A cordless remote stands in its charging dock on two contact pins. Please design the positive one; we need 800 a year.

Take the dock's outer face as datum. The pin crosses it at right angles, through a plastic wall 3.9 mm thick with an 8.2 mm hole, countersunk at 90° to 12 mm. The supply lead arrives behind the wall.

The remote's socket has a 4.8 mm bore, 17 mm deep at its side and 18.4 mm at the centre of its conical bottom. The remote rests on the pin tips, with its underside 0.5 mm clear of the dock. The negative pin, 24 mm away, is 6 mm across, and the remote must not dock the wrong way round.

The remote weighs 3 N, its middle is 80 mm above the dock, and it leans 24° from upright. The pin carries 0.5 A at 5 V and is wiped with ethanol.

Weight and charging current both pass through this pin's tip. It is turned from C360 brass.

The shaft is 4.5 mm, 0.15 mm a side under its socket. Turned round, the remote would bring its 4.8 mm socket over the 6 mm pin, which cannot enter, so it cannot dock that way.

The tip stands 18.2 mm above the dock. Its 2.5 mm flat meets the socket's cone 17.7 mm deep, which leaves the 0.5 mm gap. The tapered end also leads the socket on.

The leaning remote gives 3 × sin 24° × 80 = 98 N mm. All of it on this pin makes 98 / 8.9 = 11 MPa at the root, which is low for brass.

A 12 mm head fills the countersink. Behind it an 8 mm collar ends level with the wall's inner face, so the nut on the M6 tail tightens against brass. Clamped plastic would creep and let the contact loosen.

The model, in build123d:

```python
"""Plus pin."""

from build123d import *

CONSOLE_WALL = 3
DOCK_WALL = 1.3
PLUS_D = 4.5
DOCK_GAP = 0.5


def outline(points):
    """A face through (x, y), rounded corners (x, y, radius) and arcs (x, y, x between, y between)."""
    with BuildSketch() as sketch:
        with BuildLine():
            for a, b in zip(points[-1:] + points, points):
                ThreePointArc(a[:2], b[2:], b[:2]) if len(b) == 4 else Line(a[:2], b[:2])
        make_face()
        for x, y, radius in (p for p in points if len(p) == 3):
            fillet(sketch.vertices().sort_by_distance((x, y, 0))[0], radius)
    return sketch.sketch


def spun(profile):
    """A closed profile of (r, z), revolved about z."""
    with BuildPart() as part:
        revolve(Plane.XZ * outline(profile), Axis.Z)
    return part.part


COLLAR_END = -DOCK_WALL * CONSOLE_WALL  # the pin's nut bears on this collar, not on the plastic
PIN_END = -12.5


def dock_pin(d):
    r, tip = d / 2, 17.7 + DOCK_GAP
    return [(0, tip), (r - 1, tip), (r, tip - 1.5), (r, 0), (6, 0), (4, -2), (4, COLLAR_END), (3, COLLAR_END), (3, PIN_END + 0.7), (2.3, PIN_END), (0, PIN_END)]


profile = dock_pin(PLUS_D)

with BuildPart() as part:
    add(spun(profile))

result = part.part
```
